The lower half of a sheet-steel mast ends at z 1,540, where the upper half is screwed on. Its mouth needs a piece that keeps it square and gives the joint something solid to stand on.

Inside the mouth, the side walls are at x ±102, the front wall at y 613 and a cross wall at y 857. All are 3 mm steel. Two square bars of 20 mm will be welded on top, in line with the inside of the side walls, from y 620 to 880; the upper mast is screwed to them. Allow for 190 N of sideways pull from the film on the upper mast, 421 mm above the joint.

A sensor lead crosses the joint at x -16, y 660, and a fitter's hand must get through: leave at least 100 x 150 mm open. Nothing may stand above z 1,540 except the bars.

One per robot, 150 a year; painted with the mast.

The film's moment is 190 × 0.421 = 80 N·m. Between bars 184 mm apart it is a couple of 435 N, so strength hardly matters. A true, flat seat does.

I use a frame cut from 8 mm S235 plate, 204 x 244 mm, its top level with the mast's end. It touches all four walls and is welded to the front and side ones, which holds the mouth square. The plate is much thicker than the 3 mm walls, so the heavy bars can be welded to it without burning through.

The window is 120 x 190 mm with 20 mm corners. It passes the hand and the lead. At the sides, 42 mm of plate remains: 20 under the bar and 22 inside it for the weld. Front and rear strips are 27 mm. The front corners are rounded by 4 mm to enter the mast's folds.

Everything lies in one plane, so laser cutting gives the whole outline. It leaves the window's edges sharp, and a fitter's hand goes through, so both edges of the window are broken by 0.3 mm before the frame is welded in.

The model, in FreeCAD:

```python
"""Mast flange. x and y are as in the brief; z = 0 is its underside, which lies at z 1,532 in the mast."""

import FreeCAD as App
import Part
from FreeCAD import Vector

MAST_W = 210
MAST_Y = 610
MAST_T = 3
MAST_X = MAST_W / 2
PARTITION_Y = 860  # its rear face
MAST_FLANGE_T = 8
EDGE_BREAK = 0.3  # a fitter's hand goes through the window

INNER_X = MAST_X - MAST_T

front, back = MAST_Y + MAST_T, PARTITION_Y - MAST_T
middle = (front + back) / 2
WINDOW_X, WINDOW_Y = 120, 190


def upright_edges(shape):
    """The edges that run from the underside to the top."""
    return [e for e in shape.Edges if abs(e.CenterOfMass.z - MAST_FLANGE_T / 2) < 1e-3]


flange = Part.makeBox(2 * INNER_X, back - front, MAST_FLANGE_T, Vector(-INNER_X, front, 0))
flange = flange.makeFillet(4, [e for e in upright_edges(flange) if e.CenterOfMass.y < middle])

window = Part.makeBox(WINDOW_X, WINDOW_Y, MAST_FLANGE_T, Vector(-WINDOW_X / 2, middle - WINDOW_Y / 2, 0))
window = window.makeFillet(20, upright_edges(window))
flange = flange.cut(window)

# the window's edges, above and below
window_edges = [
    e for e in flange.Edges
    if abs(e.CenterOfMass.z - MAST_FLANGE_T / 2) > MAST_FLANGE_T / 2 - 1e-3
    and abs(e.CenterOfMass.x) < WINDOW_X / 2 + 1e-3
    and abs(e.CenterOfMass.y - middle) < WINDOW_Y / 2 + 1e-3
]
flange = flange.makeChamfer(EDGE_BREAK, window_edges)

result = flange
Part.show(result)
```
